A start switch hangs on an upright that staff shift along a rail and up or down, to suit the bundle, then lock with one knob. You design the piece in front of the rail that the knob pulls against.

Datum is the knob's stud, at mid-height of the rail. The rail is 3.04 mm thick and 35 high, with an 8.4 mm slot along it, and stands on a flat bar that sticks out in front. Fillet welds, in stitches, join the two; rail and bar are flush behind, so the welds lie in the front corner. Behind it lies the upright, 20 mm wide and 3.04 thick, also slotted. At its lowest setting its top, with corners rounded by 1 mm, stands 18 mm above the stud. The M8 stud comes from behind through both, and reaches 5.9 mm past the rail's front.

With the knob loose, the upright must stay plumb, and your piece must not turn with the stud. The worst knock is 50 N along the rail, 163 mm below the stud. Damp, handled daily. 300 a year.

The stud screws straight into this piece, so no second hand is needed in front of the rail. The plate is 4.76 mm thick, nearly four turns of M8, which is enough for a knob tightened by hand.

Turning is stopped by a lip along the top. It reaches back over the rail with 0.1 mm of play, while the lower edge runs 0.1 mm above the bar. A square edge would run 2.9 mm into welds of 3 mm leg in the corner, so it has a 4 mm chamfer along its back, which clears them by 0.7 mm even when the edge rests on the bar. If a knock overcomes the clamp, its 8.2 N m is taken between the stud and one end of the lip, 23 mm apart, with about 355 N.

The lip is 7.94 mm deep, so it passes the upright as well. A 20.3 mm notch in it guides the upright with 0.15 mm on each side. At the lowest setting this fails with the upright as the brief has it: its top enters the notch by only 0.4 mm, less than the rounding of its corners, so it can tilt out when the knob is loose or a knock overcomes the clamp. The upright's designer is therefore asked to make it 7 mm longer at the top, to fill the notch's whole 6.4 mm of height; only then does the lip take the worst knock as reckoned above. The notch is open at the top, so the longer upright passes through it.

Those close, square inner faces are milled from 12.7 mm S235; a fold would leave a radius against the rail's edge. Zinc plating handles the damp.

The model, in FreeCAD:

```python
"""Slider."""

import FreeCAD as App
import Part
from FreeCAD import Vector

T5 = 4.76
T13 = 12.7
END_PLAY = 0.1
RAIL_H = 35
SLIDER_W = 46
SLIDER_TOP = 24
UPRIGHT_W = 20
WELD_CHAMFER = 4  # clears fillet welds of 3 mm leg between rail and bar


def slab(x0, x1, y0, y1, z0, z1):
    return Part.makeBox(x1 - x0, y1 - y0, z1 - z0, Vector(x0, y0, z0))


# its lip rides on the rail, and a notch in the lip guides the upright
piece = slab(-SLIDER_W / 2, SLIDER_W / 2, END_PLAY - RAIL_H / 2, SLIDER_TOP, T5 - T13, T5)
piece = piece.makeFillet(1, [e for e in piece.Edges if e.BoundBox.ZLength > T13 / 2])
piece = piece.cut(slab(-SLIDER_W, SLIDER_W, -RAIL_H, RAIL_H / 2 + END_PLAY, -T13, 0))
piece = piece.cut(slab(-UPRIGHT_W / 2 - 0.15, UPRIGHT_W / 2 + 0.15, -RAIL_H, RAIL_H, -T13, 0))
# the chamfer along the back of the lower edge; the wedge reaches past the plate's faces
low, c = END_PLAY - RAIL_H / 2, WELD_CHAMFER
wedge = [Vector(-SLIDER_W, low + y, z) for y, z in [(-c, -c), (2 * c, -c), (-c, 2 * c), (-c, -c)]]
piece = piece.cut(Part.Face(Part.makePolygon(wedge)).extrude(Vector(2 * SLIDER_W, 0, 0)))
piece = piece.cut(Part.makeCylinder(8 / 2, T5))

result = piece.removeSplitter()
Part.show(result)
```
